The last gear of a cord winch turns the drum's shaft at about 350 to 400 rpm, with 1.95 N m at peak, in grease. It meshes at 15 mm centres with a steel pinion of 12 teeth, module 0.5, 20°, shifted by +0.3, and has to give 4:1; the shaft's end is 7 mm across and is drilled for a 2 mm cross pin, 2.75 mm from the face of the bearing plate. From that face, the pinion's teeth run from 4.5 to 12.5 mm and another wheel begins at 12.5 mm; the pocket round the gear has a radius of 15.3 mm, and 40 gears are needed a year.

4:1 on a 12-tooth pinion means 48 teeth, with a pitch diameter of 24 mm. The pinion's shift is +0.3, so this gear takes −0.3 and the centres stay at 15 mm. Its tip is then 24.7 mm across, well inside the pocket.

The teeth carry 1,950 / 12 = 163 N. I make them 7 mm wide in 42CrMo4 hardened to 50 HRC, as I estimate over 900 MPa on the flanks. A standard module 0.5 hob cuts them, so the batch needs no special tool.

The pin can't pass through the teeth, so a hub 12 mm across and 4.5 long carries it beside them. The pin sees 1,950 / 7 = 279 N at each side of the shaft. The whole gear is 11.5 mm long, which leaves 0.5 mm at either end. Its bore is ground after hardening.

The model, in CadQuery:

```python
"""Spool gear. z = 0 is the hub's free end, 0.5 mm out from the bearing plate's face; z runs away from the plate."""

import math
import cadquery as cq

MODULE, BACKLASH = 0.5, 0.04
GEAR_TEETH = 48
SHIFT = 0.3
GEAR_W = 7
HUB_D = 12
HUB_L = 4.5
GEAR_SEAT_D = 7
PIN_D = 2
SHAFT_CHAMFER = 0.3


def cos(degrees):
    return math.cos(math.radians(degrees))


def tan(degrees):
    return math.tan(math.radians(degrees))


def gear_outline(teeth, shift=0):
    """Involute teeth of 20 degrees, with one of them on +x."""
    pitch = MODULE * teeth / 2
    base, root, tip = pitch * cos(20), pitch + (shift - 1.25) * MODULE, pitch + (shift + 1) * MODULE
    thickness, foot = MODULE * (math.pi / 2 + 2 * shift * tan(20)) - BACKLASH, max(root, base)

    def half_angle(r):
        roll = math.acos(min(base / r, 1))
        return math.degrees(thickness / (2 * pitch) + tan(20) - math.radians(20) - math.tan(roll) + roll)

    def at(r, side, tooth):
        angle = math.radians(360 * tooth / teeth + side * half_angle(r))
        return r * math.cos(angle), r * math.sin(angle)

    middle = foot + 0.4 * (tip - foot)
    outline = cq.Workplane("XY").moveTo(*at(root, -1, 0))
    for k in range(teeth):
        if base > root:
            outline = outline.lineTo(*at(base, -1, k))
        outline = (
            outline.threePointArc(at(middle, -1, k), at(tip, -1, k))
            .lineTo(*at(tip, 1, k))
            .threePointArc(at(middle, 1, k), at(foot, 1, k))
        )
        if base > root:
            outline = outline.lineTo(*at(root, 1, k))
        if k < teeth - 1:
            outline = outline.lineTo(*at(root, -1, k + 1))
    return outline.close()


HUB_R = 0.5

teeth = gear_outline(GEAR_TEETH, -SHIFT).extrude(GEAR_W).translate((0, 0, HUB_L))
gear = (
    cq.Workplane("XY")
    .circle(HUB_D / 2)
    .extrude(HUB_L)
    .union(teeth)
    .edges(cq.selectors.NearestToPointSelector((0, 0, HUB_L)))
    .fillet(HUB_R)
    .faces("<Z")
    .workplane(origin=(0, 0, 0))
    .hole(GEAR_SEAT_D)
    .edges("%CIRCLE")
    .filter(lambda e: e.IsClosed() and e.radius() < 0.4 * HUB_D)
    .chamfer(SHAFT_CHAMFER)
)
pin_hole = cq.Workplane("YZ", origin=(0, 0, HUB_L / 2)).circle(PIN_D / 2).extrude(HUB_D, both=True)

result = gear.cut(pin_hole)
```
